Background: a 400 V motor has twelve slots between its teeth, each holding the sides of two coils of different phases. One piece per slot must close it toward the rotor and keep the phases apart.

- Core: 160 mm long, teeth every 30°. Radii are from the motor's axis.
- Two insulating liners line each slot. Their lips lie square to the two neighbouring teeth, with outer faces 45.5 mm from the axis along each tooth, and leave 0.7 mm open at the slot's middle.
- The slot's floor ends in a corner at 75 mm radius, where the liners again leave 0.7 mm open.
- The nearest wire lies 0.5 mm from the slot's middle. The coils' wires begin to bend away 3.5 mm beyond the core.
- Free length beyond each core end: 12 mm.
- Insulation class F, 155 °C; varnished afterwards.
- Pushed in from one end after winding.
- 72,000 a year.

Closing the slot and parting the phases are two walls that meet, so the section is a T, the same along its length. I extrude it in PPSU, which bears class F, and cut it to 178 mm.

All walls are 0.5 mm thick. The web takes 0.25 mm on each side of the middle, half of what is free there, so the wedge slides in without scraping enamel. The two arms slope 15° each to lie flat on the liners' lips. They reach about 2.6 mm to either side of the middle, well over the 0.7 mm opening, and the web, which nearly meets the slot's floor, keeps them there.

The web runs out to 74.8 mm radius, just short of the slot's corner. At each end the wedge stands 9 mm out of the core. The wires start to bend at 3.5 mm, so the web still parts them while they turn away from each other, and 3 mm of the free length remains.

The model, in build123d:

```python
"""Slot wedge. A T in a slot that lies along +x: its arms lie on the lips of two liners, and its web stands between the two coils."""

import math
from build123d import *

STACK = 160
SLOTS = 12
SLOT_ANGLE = 360 / SLOTS
TOOTH_W = 15
TOOTH_TIP = 45
TOOTH_ROOT = 72.5
SLOT_FLOOR = TOOTH_ROOT / math.cos(math.radians(SLOT_ANGLE / 2))
LINER_T = 0.5
WEDGE_T, WEDGE_ARM, WEDGE_OVER = 0.5, 2, 9  # it shuts the slot, and its web parts the two phases; the arm ends this far from the tooth


def polar(r, degrees):
    return r * math.cos(math.radians(degrees)), r * math.sin(math.radians(degrees))


def turned(point, degrees):
    v = Vector(point).rotate(Axis.Z, degrees)
    return v.X, v.Y


def outline(points, plane=Plane.XY):
    """A face through the points; a third number rounds that corner."""
    with BuildSketch(plane) as sketch:
        Polygon(*[p[:2] for p in points], align=None)
        for p in points:
            if len(p) > 2:
                fillet(sketch.vertices().sort_by_distance((*p[:2], 0))[0], p[2])
    face = sketch.sketch.face()
    return face if face.normal_at().dot(plane.z_dir) > 0 else -face


half, lip, web = SLOT_ANGLE / 2, TOOTH_TIP + LINER_T, WEDGE_T / 2
cos, sin = polar(1, half)
arm = [turned((x, TOOTH_W / 2 + WEDGE_ARM), -half) for x in (lip, lip + WEDGE_T)]
side = [*arm, ((lip + WEDGE_T - web * sin) / cos, -web), (SLOT_FLOOR - web, -web)]
with BuildPart() as part:
    extrude(outline([(lip / cos, 0), *side, *[(x, -y) for x, y in reversed(side)]]), STACK + 2 * WEDGE_OVER)

result = part.part
```
